- Keeps the filler cap of a spray tank from being lost in the field.
- Datum: the cap's axis; z up from the tank's wall.
- Fixed end: the face of a rubber tab at radius 95, 20 wide, from z = 9 to 19.
- Cap end: the flat top of the cap's knob at z = 69. A breather valve with a 12.3 neck and a 26 flange on the axis holds it there, with 2.1 mm of room under its flange.
- The cap must turn three times and rise 9 mm without winding the tether up. Its grips reach radius 94 between z = 21 and 53, and fingers need room round them.
- Once off, the cap, about 0.15 kg, hangs beside the mouth.
- Sun, pesticide, cold mornings. 400 a year. All sizes in mm.

The strap has to flex daily in sun and chemicals, so it is EPDM, 20 mm wide and 2 mm thick, and thinner where it passes under the valve's flange.

Its eye is 13 mm on a 12.3 mm neck, for the cap to turn inside the eye while the strap stays where it is. A hole drilled in rubber can easily come out 0.2 mm small, and an eye of 12.4 mm would then grip the neck and wind the strap up. The thickness needs play too: at 2 mm it would have only 0.1 mm, and a strap that is moulded 0.2 mm too thick would be clamped between flange and knob, which both turn with the cap. So the strap is 1.6 mm thick from its tip to just past the flange, which leaves 0.5 mm; the 26 mm flange still holds it.

It is compression moulded on edge in its closed shape: out from the tab, up at radius 118, then level over to the knob, in wide curves. That leaves 22 mm between strap and grips low down and about 15 mm at the grips' top edge, and fingers have the rest of the rim. The curves give the length for the cap to rise, and the height of the outer bend gives the room: its corner is at z = 71, level with the strap's top. With the corner at z = 56 there would be only about 5 mm at the grips' top edge; the grips come up 9 mm and the strap above them only about 2, so in the last turn they would foul it by some 2 mm and could drag it round. At z = 71 there is still 5 mm or more once the cap has risen. A flat strip would have to be held in a bend and would pull at its joint. The eye is drilled afterwards.

The fixed end has a foot, 3 mm thick, that is bonded over the tab's whole face, 20 x 10 = 200 mm². The hanging cap's 1.5 N pulls on it with less than 0.01 MPa, but also bends the strap down from the tab: with E about 5 MPa and I = 13.3 mm⁴, the moment is √(2 x 1.5 x 5 x 13.3) = 14 N mm. Bonded edge-on, over only 20 x 2 = 40 mm², the joint would take about 1 MPa from this at its upper edge; under the foot it takes 14 / (20 x 10² / 6) = 0.04 MPa, and with the pull still less than 0.1 MPa. The strap itself bears the 1 MPa where it leaves the foot, so it has a radius of 1 mm there. A dropped cap or a hard pull could still tear it or its joint, and the cap would be lost. This end is the weak spot while the cap hangs. In a hard pull it is the eye, which has only 2 x 3.5 x 1.6 = 11 mm² of rubber beside the hole, against the strap's 40 mm². The tether is cheap to replace.

The part in OpenSCAD (millimetres):

```openscad
// Tether.

$fn = 192;

CAP_D = 176;
KNOB_TOP = 69;

TETHER_W = 20;
TETHER_T = 2;
RING_Z = [9, 19];
EYE_T = 1.6;  // the strap is thinner round its eye, to just past the valve's flange
EYE_END = 15;
FOOT_T = 3;
BORE_D = 13;
holes = true;
eps = 0.01;

top = KNOB_TOP + TETHER_T;
end = CAP_D / 2 + 7;
low = RING_Z[0] + 2;

// corners [x, z] or [x, z, radius]
line = [[118, low, 14], [118, top, 28]];
inner = [
    [118 - TETHER_T, top - TETHER_T, 28 - TETHER_T],
    [118 - TETHER_T, low + TETHER_T, 14 - TETHER_T]
];
eye = [
    [EYE_END + 2, top],
    [EYE_END, KNOB_TOP + EYE_T],
    [-12, KNOB_TOP + EYE_T],
    [-12, KNOB_TOP]
];
foot = [  // covers the tab's face
    [end + FOOT_T, low + TETHER_T, 1],
    [end + FOOT_T, RING_Z[1]],
    [end, RING_Z[1]],
    [end, RING_Z[0]],
    [end + FOOT_T, RING_Z[0]],
    [end + FOOT_T, low, 1]
];

function xy(p) = [p[0], p[1]];
function unit(v) = v / norm(v);

// The arc that rounds the square corner b between its neighbours a and c.
function fillet(a, b, c) =
    let (
        r = b[2],
        p = unit(xy(a) - xy(b)),
        q = unit(xy(c) - xy(b)),
        centre = xy(b) + r * (p + q),
        steps = $fn / 4
    )
    [for (i = [0 : steps])
        let (t = 90 * i / steps)
        centre - r * (q * cos(t) + p * sin(t))];

// A polygon through corners [u, v] or [u, v, radius]; the rounded ones are square.
module outline(points) {
    n = len(points);
    polygon([
        for (i = [0 : n - 1])
            each len(points[i]) > 2
                ? fillet(points[(i + n - 1) % n], points[i], points[(i + 1) % n])
                : [points[i]]
    ]);
}

difference() {
    rotate([90, 0, 0])
        linear_extrude(TETHER_W, center = true)
            outline(concat(foot, line, eye, inner));

    if (holes)
        translate([0, 0, KNOB_TOP - eps])
            cylinder(d = BORE_D, h = TETHER_T + 2 * eps);
}
```
